- Closes off the visible end of a slow camshaft, and keeps the shaft from sliding inward through its bush.
- Datum: the outer face of the bush's flange, 9 mm in diameter, which does not turn.
- Shaft: 3.97 mm, ending 3.75 mm outside the datum. A flat, 1.5 mm from the axis, runs from about 0.35 mm outside the datum to the end.
- The shaft needs about 0.1 mm of end play here.
- Turns at about 50 rpm; end load under 1 N, from the weight of the camshaft when the piece is held on its side.
- It must come off again for service. Hands will touch it, so nothing may stand out of it.
- Dry rooms; 25 a year.

A plain collar would hold the shaft but show its cut end, so I close the outer side. The cap is turned from C360 brass bar, 8 mm in diameter and 5 mm long. The brass suits a piece that is seen, and 8 mm stays inside the 9 mm flange it runs against.

The blind bore is 4 mm deep. Set 0.1 mm off the flange, the cap takes in 3.65 mm of shaft and leaves 0.35 mm at the bottom, so the end play is set at the flange and never by the shaft bottoming out. The bore is 4.1 mm wide, a free fit that needs no reaming, because nothing runs in it.

One M2 set screw, 2 mm from the open face, bears on the flat. A 2.5 mm long screw then ends 1.5 + 2.5 = 4 mm from the axis, level with the outside. Edges have 0.3 mm chamfers.

CAD program (CadQuery, mm):

```python
"""Cap. Its open face is z = 0, 0.1 mm outside the flange's face; Z points outward, to the closed end."""

import cadquery as cq

SET_THREAD = 2
CHAMFER = 0.3
COLLAR_D, COLLAR_L = 8, 5
CAP_BORE, CAP_DEPTH = 4.1, 4
COLLAR_SCREW_AT = 2


def collar_outside():
    r = COLLAR_D / 2
    return [(r - CHAMFER, 0), (r, CHAMFER), (r, COLLAR_L - CHAMFER), (r - CHAMFER, COLLAR_L)]


def radial_hole(d, z, reach):
    """A hole from the Z axis outward."""
    return cq.Workplane("YZ", origin=(0, 0, z)).circle(d / 2).extrude(reach)


r = CAP_BORE / 2
result = (
    cq.Workplane("XZ")
    .polyline([(r + CHAMFER, 0), *collar_outside(), (0, COLLAR_L), (0, CAP_DEPTH), (r, CAP_DEPTH), (r, CHAMFER)])
    .close()
    .revolve(360, (0, 0, 0), (0, 1, 0))
    .cut(radial_hole(SET_THREAD, COLLAR_SCREW_AT, COLLAR_D))
)
```
